We need the front ledge of a small driverless vehicle's body. It carries a safety bumper on its face and a signal light on top. Datum: centre plane, bumper face (y), floor (z).

- It is welded between side walls whose inner faces are at x ±172. They end at y 25 in front, and there span z 82 to 140.
- The bumper's carrier lies against y 25. Four M5 screws enter it from behind at x ±35 and ±152, z 90.
- A floor, its underside at z 100, butts against the back at y 28. The screws must be reachable from below it.
- The light stands at x 142, y 50, on z 140, with an M12 stem and nut and an M3 screw at x 162, y 43.
- A switch panel stands at y 102 to 104, with its lower edge at z 141; close the gap below it.

Stalled against an obstacle, the drive pushes with up to 320 N. Yearly need: 300.

One bent angle does both jobs: a face for the bumper and a top for the light. It is 3 mm S235, laser cut and folded, 344 mm long to fit between the walls.

The face drops from z 140 to 82. That brings the four 5.5 mm screw holes at z 90 below the floor, where a key reaches them in the open, and leaves 8 mm of metal under their centres. The floor meets the face just above the screws, so a 320 N push goes mostly into the floor's edge and the walls rather than bending the sheet.

The top runs back to y 130, well past the switch panel, so only a 1 mm gap is left under that. It has a 12.5 mm hole for the light's stem and a tapped M3 hole that keeps the light from turning.

CAD program (build123d, mm):

```python
"""Shelf."""

from build123d import *

wall_t = 3
clearance = {3: 3.4, 4: 4.5, 5: 5.5, 6: 6.6, 8: 9, 10: 11}


def grid(xs, ys):
    return [(x, y) for x in xs for y in ys]


length = 1385
width = 350
half = width / 2
inner = half - wall_t
chin_z = 82
shelf_y, shelf_z, shelf_end = 25, 140, 130
column_at = (142, 50)
column_screw = (20, -7)
bumper_screws = grid((-152, -35, 35, 152), [90])  # x, z, in the open under the floor


def folded(points, t):
    """The section of a sheet t thick. The points run along one face, and the metal lies to their left."""
    path = [Vector(*p) for p in points]
    lefts = [Vector(0, 0, 1).cross((b - a).normalized()) for a, b in zip(path, path[1:])]
    mitres = [lefts[0], *((a + b) / (1 + a.dot(b)) for a, b in zip(lefts, lefts[1:])), lefts[-1]]
    other = [p + m * t for p, m in zip(path, mitres)]
    with BuildSketch() as section:
        Polygon(*path, *other[::-1], align=None)
        for k, (a, b) in enumerate(zip(lefts, lefts[1:]), 1):
            outside, inside = (path[k], other[k]) if a.cross(b).Z > 0 else (other[k], path[k])
            fillet(section.vertices().sort_by_distance(inside)[0], t)
            fillet(section.vertices().sort_by_distance(outside)[0], 2 * t)
    return section.sketch


def across(y):
    """The x-z plane at y; it looks forward."""
    return Plane.XZ.offset(-y)


def level(z):
    return Plane.XY.offset(z)


def holes(points, d, plane=Plane.XY, depth=length):
    with Locations(*[plane.location * Pos(*p) for p in points]):
        Hole(d / 2, depth)


with BuildPart() as shelf:
    extrude(Plane.YZ * folded([(shelf_end, shelf_z), (shelf_y, shelf_z), (shelf_y, chin_z)], wall_t), inner, both=True)
    holes(bumper_screws, clearance[5], across(shelf_y), wall_t)
    holes([column_at], 12.5, level(shelf_z), wall_t)
    holes([(column_at[0] + column_screw[0], column_at[1] + column_screw[1])], 3, level(shelf_z), wall_t)

result = shelf.part
```
